A small ducted drone needs a floor that closes its underside, carries a 3.5 g video transmitter on top and meets the ground first, on its screw heads, in a flat landing at 311 g. Measured from the craft's centre, it is held by M2 screws at (±27, 0) and (0, ±27) mm against bosses of 2.7 mm radius, the transmitter takes M2 screws at (±18, 0) and (0, −18), and four air ducts centred at (±39.6, ±39.6) blow downward past it, with a bore radius of 33.6 mm and an outer radius of 35.5 mm. The transmitter gives off about 4 W of heat, and 3,000 floors are needed a year.

The four ducts decide the outline. Circular scallops of 36.5 mm radius, centred on the duct axes, keep the edge about 1 mm outside the duct walls, so nothing stands in the outflow. What remains is a cross whose arms end in 3.6 mm radii round the four outer screws.

The plate is routed from 1.5 mm phenolic laminate. It insulates under a live board, and a flat outline needs no tool.

Four triangular windows under the transmitter let cooling air reach it. Between them stay webs 3.4 mm wide, and outside them a band about 8 mm wide, which carries landing loads from arm to arm. All seven holes are 2.2 mm, clearance for M2.

CAD program (build123d, mm):

```python
"""Lower plate."""

from math import asin, atan2, cos, dist, radians, sin, sqrt
from build123d import *

ARM = 39.6  # motor axes from the middle, along x and y
M2_CLEAR = 2.2
LOWER_T = 1.5
CORE_R = 27.0
CORE_PILLARS = [(CORE_R, 0), (-CORE_R, 0), (0, CORE_R), (0, -CORE_R)]
WHOOP_R = 18.0  # 25.5 x 25.5 whoop board pattern, turned 45 degrees
VTX_SCREWS = [(WHOOP_R, 0), (-WHOOP_R, 0), (0, -WHOOP_R)]
WALL_R = 35.5


def polar(r, angle):
    return r * cos(radians(angle)), r * sin(radians(angle))


def belt(corners):
    """The face inside a belt laid anticlockwise round circles (x, y, r); a negative r is an inside corner."""
    runs = []
    for (x0, y0, r0), (x1, y1, r1) in zip(corners, corners[1:] + corners[:1]):
        way = atan2(y1 - y0, x1 - x0) + asin((r0 - r1) / dist((x0, y0), (x1, y1)))
        out = Vector(sin(way), -cos(way))
        runs.append((Vector(x0, y0) + out * r0, Vector(x1, y1) + out * r1))
    edges = []
    for (a, b), (c, _) in zip(runs, runs[1:] + runs[:1]):
        edges.append(Edge.make_line(a, b))
        if (c - b).length > 1e-6:
            edges.append(Edge.make_tangent_arc(b, b - a, c))
    return Face(Wire(edges))


def quadrants(corners, signs=((1, 1), (-1, 1), (1, -1), (-1, -1))):
    """An outline and its mirror images."""
    return [belt([(sx * x, sy * y, r) for x, y, r in corners][::sx * sy]) for sx, sy in signs]


corners = []
for (x, y), angle in zip([(CORE_R, 0), (0, CORE_R), (-CORE_R, 0), (0, -CORE_R)], range(45, 360, 90)):
    corners += [(x, y, 3.6), (*polar(ARM * sqrt(2), angle), -WALL_R - 1)]
with BuildPart() as plate:
    with BuildSketch():
        add(belt(corners))
        add(quadrants([(3.2, 3.2, 1.5), (11.0, 3.2, 1.5), (3.2, 11.0, 1.5)]), mode=Mode.SUBTRACT)  # cooling air for the transmitter
    extrude(amount=LOWER_T)
    with Locations(*CORE_PILLARS, *VTX_SCREWS):
        Hole(M2_CLEAR / 2)

result = plate.part
```
